Seal wanted between a vacuum box and its bottom plate. The box is aluminium and open below, with a chamber of 368 x 168 mm whose corners are rounded to 14. Round the chamber's mouth a step is milled into the rim, 4 wide and 0.8 deep, open toward the chamber; its outer corners are rounded to 18. The flat plate is screwed against the rest of the rim, metal on metal, so the step's depth is all the height there is.

Inside there is up to 0.75 bar of vacuum, drawn and released at every pick, with workshop dust and a trace of oil in the air. Fitters take the plate off now and then and should be able to lay the seal in by hand. 100 a year.

The plate seats on metal, so the seal's squeeze is set by its thickness alone. Sheet of 1 mm in a step 0.8 deep is squeezed by a fifth, however hard the screws are pulled. NBR stands the trace of oil. But ordinary sheet of 1 mm may be 0.2 thinner or thicker, and at 0.8 it would not be squeezed at all. Order it to 1 ± 0.1, which keeps the squeeze between 11 and 27%, and measure it before it is cut.

The frame is cut in one piece by laser, so there is no joint to leak. Inside it follows the chamber, 368 x 168 with corners of 14. Outside it is 375.2 x 175.2 with corners of 17.6, which is 0.4 short of the step's wall. That lets a fitter drop it in without stretching it, once the box is turned mouth up; with the mouth down, the loose frame would fall out before the plate is on.

Squeezed rubber keeps its volume. A strip 3.6 wide and 1 high becomes 4.5 wide at 0.8 high, and the step has only 4. The rest bulges about half a millimetre into the chamber, or nearly a whole one if the sheet is 1.1, and harms nothing there. Only the friction of the squeeze keeps the vacuum from drawing the strip inward, so it must not be made lighter than those 11%. There the friction is still several times the vacuum's pull, which is 0.06 N on each millimetre of the strip's length.

The part in OpenSCAD (millimetres):

```openscad
// Gasket. The port plate seats on the body's rim, and squeezes this by a fifth.

$fn = 96;

GRIPPER = [400, 200, 42];
GRIPPER_RIM = 16;
GASKET = 1;
GASKET_SEAT = [4, 0.8];

eps = 0.01;

module rectangle(width, height, radius) {
    offset(r = radius)
        square([width - 2 * radius, height - 2 * radius], center = true);
}

module chamber_outline(grow = 0) {
    rectangle(GRIPPER[0] - 2 * (GRIPPER_RIM - grow), GRIPPER[1] - 2 * (GRIPPER_RIM - grow), 14 + grow);
}

module gasket() {
    difference() {
        linear_extrude(GASKET)
            chamber_outline(GASKET_SEAT[0] - 0.4);
        translate([0, 0, -eps])
            linear_extrude(GASKET + 2 * eps)
                chamber_outline();
    }
}

gasket();
```
